In a window cleaning robot, air from two hollow gear hubs must reach a central fan without touching the gears around it: 2 l/s from each side, at 2,800 Pa below the room. With the underside of a flat lid as Z = 0 and the fan's 23 mm inlet at the origin, in a 26.4 mm hole of the lid, the hubs (21 mm bore) lie at X = ±75.5, their faces at Z = −11.4, each sealed by a 3 mm felt ring 21.5 to 26.5 mm across; a 2 mm foam gasket seals the lid. Supports at X = ±45 end at Z = −8.7 and have 2.9 mm holes, walls stand at Y = ±20 between them, and worm wheels 30.7 mm across turn at (92.1, 25) and (−92.1, −25) from Z = −9 to −3; 50,000 robots a year need one each.

The lid is already there, so the duct can be an open trough beneath it, which moulds in ABS without slides. Walls are 1.6 mm.

Its floor rests at Z = −8.7. That leaves 2.7 mm above the hubs, so the 3 mm felt is squeezed by a tenth and drags little. The rim stops 1.4 mm below the lid and squeezes the 2 mm foam by 30%. Suction lifts the trough against the gasket with about 15 N. That helps the seal at the lid, but takes squeeze from the felt, which has only 0.3 mm. Each felt also pushes up with about 10 N, so the gasket must hold 35 N on some 620 mm² of rim: it needs a firm closed-cell foam that presses with at least 0.06 N/mm² when squeezed by 30%.

The middle is 37.2 mm wide, just inside the walls. Toward the hubs it tapers to ends of 13.9 mm radius, because the worm wheels pass there. The gap to them is 0.8 mm.

The narrowest section before a hub is about 200 mm². At 2 l/s the air runs at 10 m/s, with a dynamic pressure of 60 Pa, some 2% of the suction. Two 2.6 mm pegs under the floor locate it.

CAD program (build123d, mm):

```python
"""Air duct. A trough under the deck, which is its lid. Heights count from the window pane: the lid's underside lies at Z = 39."""

import math
from build123d import *

DISC_X = 75.5
DRAFT = 0.8
DUCT_X, DUCT_R, DUCT_END_R, DUCT_WALL, DUCT_TOP = 48, 18.6, 13.9, 1.6, 37.6
DUCT_SLANT = math.degrees(math.asin((DUCT_R - DUCT_END_R) / (DISC_X - DUCT_X)))
DUCT_PEG_X, DUCT_PEG_D, DUCT_PEG_L = 45, 2.6, 4
GEAR_WEB_TOP = 27.6
SEAL_BORE = 21.5
SEAL_T = 3
SEAL_SQUEEZE = 0.3
DUCT_Z = GEAR_WEB_TOP + SEAL_T - SEAL_SQUEEZE
UP = (Align.CENTER, Align.CENTER, Align.MIN)


def level(z):
    return Plane.XY.offset(z)


def both(spots):
    """The spots given, and the same spots turned half round about Z."""
    return [*spots, *((-x, -y) for x, y in spots)]


def pegs(spots, d, root, tip, mode=Mode.ADD, draft=DRAFT):
    """Drafted bosses or cored holes, d across at the tip and wider toward the root."""
    radii = (d / 2 + abs(tip - root) * math.tan(math.radians(draft)), d / 2)
    with Locations(*[(x, y, min(root, tip)) for x, y in spots]):
        Cone(*(radii if tip > root else radii[::-1]), abs(tip - root), align=UP, mode=mode)


def rounds(spots, d, z0, z1, mode=Mode.ADD):
    """Plain cylinders or holes along Z."""
    with Locations(*[(x, y, z0) for x, y in spots]):
        Cylinder(d / 2, z1 - z0, align=UP, mode=mode)


def inside_corners(builder, z=None):
    """The sharp inside edges of a part, or those of them that lie at the height z."""
    sides = {}
    for face in builder.faces():
        for edge in face.edges():
            if z is None or all(abs((edge @ t).Z - z) < 0.01 for t in (0, 0.5, 1)):
                sides.setdefault(edge, []).append(face.normal_at(edge @ 0.5))
    return ShapeList(edge for edge, normals in sides.items() if normals[0].cross(normals[-1]).dot(edge % 0.5) < -0.3)


DISCS = both([(DISC_X, 0)])
DUCT_PEGS = both([(DUCT_PEG_X, 0)])


def duct_plan(out):
    """The outline of the air duct, moved outward by out."""
    r, end = DUCT_R + out, DUCT_END_R + out
    with BuildSketch(mode=Mode.PRIVATE) as plan:
        with BuildLine():
            nose = CenterArc((DISC_X, 0), end, DUCT_SLANT - 90, 180 - 2 * DUCT_SLANT)
            for s, tip in ((-1, nose @ 0), (1, nose @ 1)):
                bend = CenterArc((DUCT_X, 0), r, s * 90, -s * DUCT_SLANT)
                Line((0, s * r), bend @ 0)
                Line(bend @ 1, tip)
            mirror(about=Plane.YZ)
        make_face()
    return plan.sketch


def circles(builder, d, z):
    """The round edges of diameter d at height z."""
    return builder.edges().filter_by(GeomType.CIRCLE).filter_by(lambda e: abs(2 * e.radius - d) < 0.01 and abs(e.arc_center.Z - z) < 0.01)


with BuildPart() as duct:
    with BuildSketch(level(DUCT_TOP)):
        add(duct_plan(0))
    extrude(amount=DUCT_Z - DUCT_TOP, taper=DRAFT)
    with BuildSketch(level(DUCT_TOP)):
        add(duct_plan(-DUCT_WALL))
    extrude(amount=DUCT_Z + DUCT_WALL - DUCT_TOP, taper=DRAFT, mode=Mode.SUBTRACT)
    fillet(inside_corners(duct), DUCT_WALL / 2)
    rounds(DISCS, SEAL_BORE, DUCT_Z, DUCT_TOP, Mode.SUBTRACT)
    pegs(DUCT_PEGS, DUCT_PEG_D, DUCT_Z, DUCT_Z - DUCT_PEG_L)
    chamfer(circles(duct, DUCT_PEG_D, DUCT_Z - DUCT_PEG_L), 0.5)

result = duct.part
```
